This plate roofs a pool cleaner's pump and closes the dry capsule above it. Origin: shaft axis, wet underside.

Below: the pump's volute, whose outlet lies between x = −20 and 12 and must be roofed out to y = 88. Above: a clear dome, sealed by a 90 × 2 O-ring, with eight 2.9 mm screws on radius 52.5, the first at 36.5°.

Shaft: a 6 mm seal track from z = −0.7 to 9, then a 7 × 17 × 5 bearing at z = 9.5. Lip seals are 6 × 14 × 4 and 6 × 12 × 4. A 30 mm gear turns from z = 15 up. The motor bridge rests at z = 24 on (±21, 7) and (0, −34). Two 2.5 mm water probes with 5.8 mm collars and 1.5 mm O-rings pass through at (±13, −25). Three 18.6 mm cells stand in a row at y = 25.5.

Water presses with 15 kPa; 20,000 a year.

So many seats on one axis belong in one moulding. PC-ABS suits it, being tough and holding its size.

The disc is 113 mm across and 3.5 mm thick, with a tongue over the pump's outlet. At 15 kPa a plain disc held at the screws sees 1.24 × 0.015 × (52.5/3.5)² = 4.2 MPa, and about double beside a central hole, which is low. The O-ring groove is 1.5 mm deep, a 25 % squeeze, and leaves 2 mm under it.

A tower round the shaft holds the bearing in a 16.97 mm press seat, with 2 mm of wall. It ends at z = 14.5, half a millimetre under the gear. Both seals go in from the wet side, the larger outside, so the smaller passes through its seat.

Posts and a peg carry the bridge, and four short pegs stand between the cells. The probes' wells open downward, so water presses their collars home.

The part in build123d (millimetres):

```python
"""Capsule floor. The wet underside, z = 0 in the brief, lies at z = 173 here."""

import math
from build123d import *

HOOD_Y = 92
ROOF_Z = 173
FLOOR_T = 3.5
FLANGE_Z = ROOF_Z + FLOOR_T
TRACK_D = 6
SEAL_D = (14, 12)
SEAL_T = 4
SEAL_Z = (ROOF_Z, ROOF_Z + SEAL_T)
LOWER_BEARING = (7, 17, 5)
BEARING_Z = (182.5, 194)
MOTOR_Z = 200
BRIDGE_T, BRIDGE_POSTS, BRIDGE_PEG = 3, [(-21, 7), (21, 7)], (0, -34)
CAPSULE_R, CAPSULE_SCREW_R = 56.5, 52.5
CAPSULE_SCREWS, CAPSULE_CLOCK = 8, 36.5
O_RING_D, O_RING_CORD = 90, 2
GLAND_DEPTH, GLAND_W = 1.5, 2.7
CELL_D = 18.6
PACK_Y = 25.5
PROBE_X, PROBE_Y = 13, -25
PIN_D = 2.5
PIN_COLLAR, PIN_COLLAR_T, PIN_SEAT = 5.8, 1.1, 7  # the last: length of its boss
PIN_GLAND = 4.8
PIN_GLAND_DEPTH = 2
PILOT = {2.2: 1.75, 2.9: 2.3, 3.5: 2.8}
CLEAR = {2.2: 2.6, 2.9: 3.3, 3.5: 4}
BOSS = {2.2: 5, 2.9: 6.5, 3.5: 7.5}
SUB = Mode.SUBTRACT
SIDES = (-1, 1)


def tan(degrees):
    return math.tan(math.radians(degrees))


def polar(radius, degrees):
    return radius * math.cos(math.radians(degrees)), radius * math.sin(math.radians(degrees))


def outline(points, plane=Plane.XY, radius=0):
    """A closed polygon on a plane; a third number rounds that corner."""
    with BuildSketch() as sketch:
        with BuildLine():
            Polyline([p[:2] for p in points], close=True)
        make_face()
        for p in points:
            if r := p[2] if len(p) > 2 else radius:
                fillet(sketch.vertices().sort_by_distance((*p[:2], 0))[0], r)
    face = sketch.face()
    return plane * (face if face.normal_at().Z > 0 else -face)


def post(spots, root, tip, d, draft=0.75, mode=Mode.ADD, plane=Plane.XY):
    """Round bosses or cored holes from root to tip; d at the tip, wider towards the root."""
    way, length = math.copysign(1, tip - root), abs(tip - root)
    places = [Plane(plane.from_local_coords((u, v, root)), x_dir=plane.x_dir, z_dir=plane.z_dir * way) for u, v in spots]
    add([Solid.make_cone(d / 2 + length * tan(draft), d / 2, length, at) if draft else Solid.make_cylinder(d / 2, length, at)
         for at in places], mode=mode)


def hole(spots, start, end, d, plane=Plane.XY):
    post(spots, start, end, d, 0, SUB, plane)


def cored(spots, mouth, end, d, plane=Plane.XY):
    """Holes left by a mould's tapered pins; d half-way down."""
    post(spots, mouth, end, d - abs(end - mouth) * tan(0.55), 0.55, SUB, plane)


CAPSULE_BOLTS = [polar(CAPSULE_SCREW_R, CAPSULE_CLOCK + 360 / CAPSULE_SCREWS * k) for k in range(CAPSULE_SCREWS)]
NOZZLE_Y = HOOD_Y - 1.5
PROBES = [(s * PROBE_X, PROBE_Y) for s in SIDES]
BRIDGE_Z = MOTOR_Z - BRIDGE_T


def pin_seats(spots, face, inward):
    """From the wet face: a well for a contact pin's collar, its O-ring's gland and the hole for its tail."""
    post(spots, face, face + inward * PIN_COLLAR_T, PIN_COLLAR + 0.2, mode=SUB)
    hole(spots, face, face + inward * (PIN_COLLAR_T + PIN_GLAND_DEPTH), PIN_GLAND)
    cored(spots, face + inward * PIN_SEAT, face, PIN_D + 0.1)


with BuildPart() as floor:
    with BuildSketch(Plane.XY.offset(ROOF_Z)):
        Circle(CAPSULE_R)
        add(outline([(-29.5, 42), (-19.5, NOZZLE_Y - 2.5), (18.5, NOZZLE_Y - 2.5), (8, 50)]))
    extrude(amount=FLOOR_T, taper=1.5)
    with BuildSketch(Plane.XY.offset(FLANGE_Z)):
        Circle((O_RING_D + O_RING_CORD + GLAND_W) / 2)
        Circle((O_RING_D + O_RING_CORD - GLAND_W) / 2, mode=SUB)
    extrude(amount=-GLAND_DEPTH, mode=SUB)
    _, outside, width = LOWER_BEARING
    top, web = BEARING_Z[0] + width, SEAL_Z[1] + SEAL_T
    post([(0, 0)], FLANGE_Z, top, outside + 4)
    hole([(0, 0)], top, BEARING_Z[0], outside - 0.03)
    post([(0, 0)], BEARING_Z[0], web + 1, outside - 3, 20, SUB)
    for z, d in zip(SEAL_Z, SEAL_D):
        cored([(0, 0)], z, z + SEAL_T, d)
        post([(0, 0)], z, z + 1, d, 20, SUB)
    hole([(0, 0)], web, top, TRACK_D + 3)
    post([(0, 0)], top, top - 1, outside - 0.03, 20, SUB)  # lead-in
    post(BRIDGE_POSTS, FLANGE_Z, BRIDGE_Z, BOSS[2.9] - 0.3, 0.6)
    cored(BRIDGE_POSTS, BRIDGE_Z, BRIDGE_Z - 18, PILOT[2.9])
    post([BRIDGE_PEG], FLANGE_Z, BRIDGE_Z, 4)
    post([BRIDGE_PEG], BRIDGE_Z, MOTOR_Z - 0.5, 2.5, 0)
    post(PROBES, FLANGE_Z, ROOF_Z + PIN_SEAT, 8)
    pin_seats(PROBES, ROOF_Z, 1)
    pegs = [(s * (CELL_D / 2 - 0.1), PACK_Y + e * 7.1) for s in SIDES for e in SIDES]  # between the cells
    post(pegs, FLANGE_Z, FLANGE_Z + 8, 4.3)
    hole(CAPSULE_BOLTS, ROOF_Z, FLANGE_Z, CLEAR[2.9])

result = floor.part
```
